- Lower half of a clamp that holds a drone's arm between two body plates. Each arm has two clamps, 59 mm apart.
- Datum: the arm's axis. The arm is an eight-sided tube, 40 mm wide and 44 high, with 10 mm corners cut at 45 degrees.
- The lower plate's top face lies 26 mm below the axis. It has 3.4 mm holes under the axis and 24 mm to each side.
- Long M3 screws come down through the upper half at ±24 mm; short M3 screws come up through the plate on the same lines. A third M3 screw passes up the middle into the arm.
- The upper half ends 0.3 mm above the axis. The two must never touch.
- Worst load: the arm presses down with 980 N.
- Sheltered, but damp with spray at times.
- 24,000 a year.

At 24,000 a year this odd profile suits die casting in A380, with only the holes left to drill and tap. Without draft, the profile's faces along the arm would drag in the die, so they lean in by 1.5 degrees from mid-length to both ends, which takes 0.08 mm off each face at its ends. The casting therefore bears on the arm and on the plate along its middle, in line with the screws.

The seat follows the arm's lower half, so its flats stop the arm from turning. It ends 0.3 mm short of the axis, which leaves a 0.6 mm gap between the halves, so the screws press them on the arm and not on each other. The casting is 56 mm wide and 6 mm long along the arm. On the arm's 20 mm bottom flat, 980 N over 20 × 6 mm is a mean of about 8 MPa. The draft puts the load on the middle, which beds in until a strip about 0.4 mm wide carries it: less the 3.4 mm hole, 980 N over 16.6 × 0.4 mm is about 150 MPa, just under A380's yield strength of about 160 MPa. That flattens the middle by only 0.005 mm.

Both outer holes are tapped M3 from end to end, 25.7 mm, so the screws from above and below share one thread and no nuts are needed. The middle hole is 3.4 mm, clear for the screw that locates the arm. Round it the 4 mm floor is thickened to 10 mm along the arm, to make up for the metal that the hole takes.

The model, in CadQuery:

```python
"""Clamp saddle, drawn upside down: the arm's axis is the x axis, and the face that lies on the lower plate is at z = 26."""

from math import radians, tan
import cadquery as cq

DRAFT = 1.5
M3_CLEAR = 3.4
CLAMP_W, CLAMP_H, CLAMP_T, CLAMP_GAP, CLAMP_SCREW_Y = 56, 26, 6, 0.3, 24
ARM_W = 40
ARM_H = 44
ARM_CHAMFER = 10


def inset(points, by):
    """An anticlockwise outline with every side moved inward."""
    moved = []
    for before, here, after in zip(points[-1:] + points, points, points[1:] + points[:1]):
        a = (cq.Vector(here) - cq.Vector(before)).normalized()
        b = (cq.Vector(after) - cq.Vector(here)).normalized()
        step = cq.Vector(0, 0, 1).cross(a + b) * (by / (1 + a.dot(b)))
        moved.append((here[0] + step.x, here[1] + step.y))
    return moved


def outline(points, radius, x):
    """A wire with rounded corners, from (y, z) points, square to the x axis."""
    wire = cq.Wire.makePolygon([cq.Vector(x, y, z) for y, z in points], close=True)
    return wire.fillet2D(radius, wire.Vertices())


def corners(x0, x1, y0, y1):
    return [(x0, y0), (x1, y0), (x1, y1), (x0, y1)]


def drafted(points, *levels, radius, angle=DRAFT):
    """A prism that has its full size on the YZ plane and leans in on both sides of it."""
    lean = [abs(level) * tan(radians(angle)) for level in levels]
    sections = [outline(inset(points, by), radius - by, level) for level, by in zip(levels, lean)]
    return cq.Workplane(obj=cq.Solid.makeLoft(sections, True))


CLAMP_SECTION = [
    (CLAMP_W / 2, CLAMP_GAP),
    (CLAMP_W / 2, CLAMP_H),
    (-CLAMP_W / 2, CLAMP_H),
    (-CLAMP_W / 2, CLAMP_GAP),
    (-ARM_W / 2, CLAMP_GAP),
    (-ARM_W / 2, ARM_H / 2 - ARM_CHAMFER),
    (-ARM_W / 2 + ARM_CHAMFER, ARM_H / 2),
    (ARM_W / 2 - ARM_CHAMFER, ARM_H / 2),
    (ARM_W / 2, ARM_H / 2 - ARM_CHAMFER),
    (ARM_W / 2, CLAMP_GAP),
]


def clamp_casting():
    crown = drafted(corners(-7, 7, ARM_H / 2 + 0.1, CLAMP_H - 0.1), -CLAMP_T + 1, 0, CLAMP_T - 1, radius=1, angle=2)  # makes up for the middle hole
    profile = drafted(CLAMP_SECTION, -CLAMP_T / 2, 0, CLAMP_T / 2, radius=0.8)  # the die parts at mid-length
    return profile.union(crown)


saddle = (
    clamp_casting()
    .copyWorkplane(cq.Workplane("XY", origin=(0, 0, CLAMP_H + 1)))
    .pushPoints([(0, -CLAMP_SCREW_Y), (0, CLAMP_SCREW_Y)])
    .hole(3)  # M3 from both ends
    .pushPoints([(0, 0)])
    .hole(M3_CLEAR)  # for the screw that locates the arm
)

result = saddle
```
